A narrow aluminium box carries an air bearing on an arm outside it. Near that bearing its two side walls must be tied together.

Datum for heights: the middle of the machine's cross beam.

- The outer wall is flat and upright. The other wall leans 6.5° toward it in plan, so the gap narrows to the front; at the tie it is 29 mm.
- The leaning wall, 12 mm thick, is fitted last and closes the box. It has three countersunk M6 x 25 screws at heights −21, 125 and 238 mm.
- Between them there is room from −50 to 248 mm in height.
- The bearing's 2 kN, 300 mm outside the wall, tries to part the walls with about 2.3 kN.
- The box is welded and painted.
- 15 a year.

Once the leaning wall is on, no torch reaches inside. So the tie is welded to the outer wall first, and the last wall is screwed to it from outside.

- **Section:** 24 mm wide, 27.8 to 30.5 mm deep, with one face bevelled by 6.5° so that the leaning wall lies flat on it.
- **Length:** 281 mm, from the box's lid at 248 mm to 12 mm below the lowest screw.
- **Threads:** three M6, 16 mm deep and square to the bevelled face. The screws reach 13 mm in. Even one M6 alone would carry the 2.3 kN.
- **Material and process:** 6063 welds to the aluminium wall. A strip with the bevel along its whole length only needs sawing and a tapping jig, with no milling at an angle for each piece.

The part in OpenSCAD (millimetres):

```openscad
// Wedge post.

$fn = 96;
eps = 0.01;

PITCH = 1;    // M6
CORE = 5;     // M6
DRILL_POINT = 118;
SADDLE_ROOM = 100;
WEDGE_ANGLE = 6.5;
SADDLE_LID_Z = 248;
WEDGE_SCREW_S = 626;
WEDGE_SCREWS_Z = [-21, 125, 238];

// Blind threads, drilled three pitches deeper.
module tap(d, depth) {
    drilled = depth + 3 * PITCH;
    rotate_extrude()
        polygon([
            [0, -eps],
            [d / 2, -eps],
            [d / 2, depth],
            [CORE / 2, depth],
            [CORE / 2, drilled],
            [0, drilled + CORE / 2 / tan(DRILL_POINT / 2)]
        ]);
}

module wedge_post_section() {
    middle = -WEDGE_SCREW_S * cos(WEDGE_ANGLE);
    polygon([
        [-(middle - 12) * tan(WEDGE_ANGLE), middle - 12],
        [SADDLE_ROOM, middle - 12],
        [SADDLE_ROOM, middle + 12],
        [-(middle + 12) * tan(WEDGE_ANGLE), middle + 12]
    ]);
}

// Ties the wedge plate to the outer wall near the front lift pad
module post() {
    bottom = WEDGE_SCREWS_Z[0] - 12;
    difference() {
        translate([0, 0, bottom])
            linear_extrude(height = SADDLE_LID_Z - bottom)
                wedge_post_section();
        rotate([0, 0, WEDGE_ANGLE])
            for (z = WEDGE_SCREWS_Z)
                translate([0, -WEDGE_SCREW_S, z])
                    rotate([0, 90, 0])
                        tap(6, 16);
    }
}

post();
```
